Six spring-loaded copper fingers carry the 1,600 A of each pole in a ship's circuit breaker, and they need a fixed contact face that neither welds nor grows a poor skin; at three a breaker, 3,000 are needed a year. It goes on the front of a copper bar 76 mm wide and 20 mm high; measured from the middle of that front, the fingers stand at ±9, ±18 and ±27 mm, each has a contact 6.35 mm wide and 12 mm high at the bar's mid-height, and their faces close 3 mm before the bar. Each presses with 97 N and slides a little as it closes; the pole must also carry 50 kA for one second, and up to 100 kA until it opens, but the arc is drawn on another contact.

With the arc kept elsewhere, this face needs low resistance and must not weld to the fingers when each carries up to 100 / 6 = 17 kA, with a first peak of 2.2 × 17 = 37 kA. Silver-nickel gives the low resistance, where bare copper would oxidise and heat up, but it can weld: the fingers' contacts are silver-nickel too, and under 97 N the touching spot has some 0.04 mΩ, so the peak puts 37 kA × 0.04 mΩ = 1.5 V across it, while silver melts at 0.37 V. The strip is therefore silver with 5% graphite, which conducts nearly as well and hardly welds to silver-nickel; a short-circuit test has to confirm the pair. Braze doesn't wet graphite, so the rearmost 0.5 mm of the strip are plain silver. The model below shows both layers as one solid.

One strip serves all six fingers. Six small tips would each have to be brazed exactly opposite a finger that has some side play; on a strip it doesn't matter where a finger lands. It is 60 mm long, and the outermost fingers overhang it by only 0.2 mm. Its height of 12 mm matches the fingers' own contacts, and its thickness of 3 mm fills the distance to the conductor.

The piece holds 60 × 12 × 3 = 2,160 mm³, some 19 g, and mostly silver. That is why it covers no more of the conductor than the fingers span, and why it is pressed from powder, both layers together, to its final shape and fired, which leaves no chips. The corners are rounded by 0.5 mm. Its flat back is brazed to the conductor.

The part in build123d (millimetres):

```python
"""Fixed main tip. The fingers meet it at y = 0; its back, on the bar's front, is y = 3.
Silver with 5% graphite; from y = 2.5 to the back plain silver, for the brazing."""

from build123d import *

TIP_T = 3
TIP_H = 12
AXES = {"X": Vector(1, 0, 0), "Y": Vector(0, 1, 0), "Z": Vector(0, 0, 1)}


def windows(w, h, *centres, r=0):
    with BuildSketch() as s:
        with Locations(*(centres or [(0, 0)])):
            RectangleRounded(w, h, r) if r else Rectangle(w, h)
    return s.sketch


def pad(axis, start, end, sketch, mode=Mode.ADD, draft=0):
    """Extrudes a sketch of (y, z), (x, z) or (x, y) along X, Y or Z; with draft it narrows toward the end."""
    plane = {"X": Plane.YZ.offset(start), "Y": Plane.XZ.offset(-start), "Z": Plane.XY.offset(start)}[axis]
    extrude(plane * sketch, amount=abs(end - start), dir=AXES[axis] * (1 if end > start else -1), taper=draft, mode=mode)


width = 60

with BuildPart() as p:
    pad("Y", 0, TIP_T, windows(width, TIP_H, r=0.5))

result = p.part
```
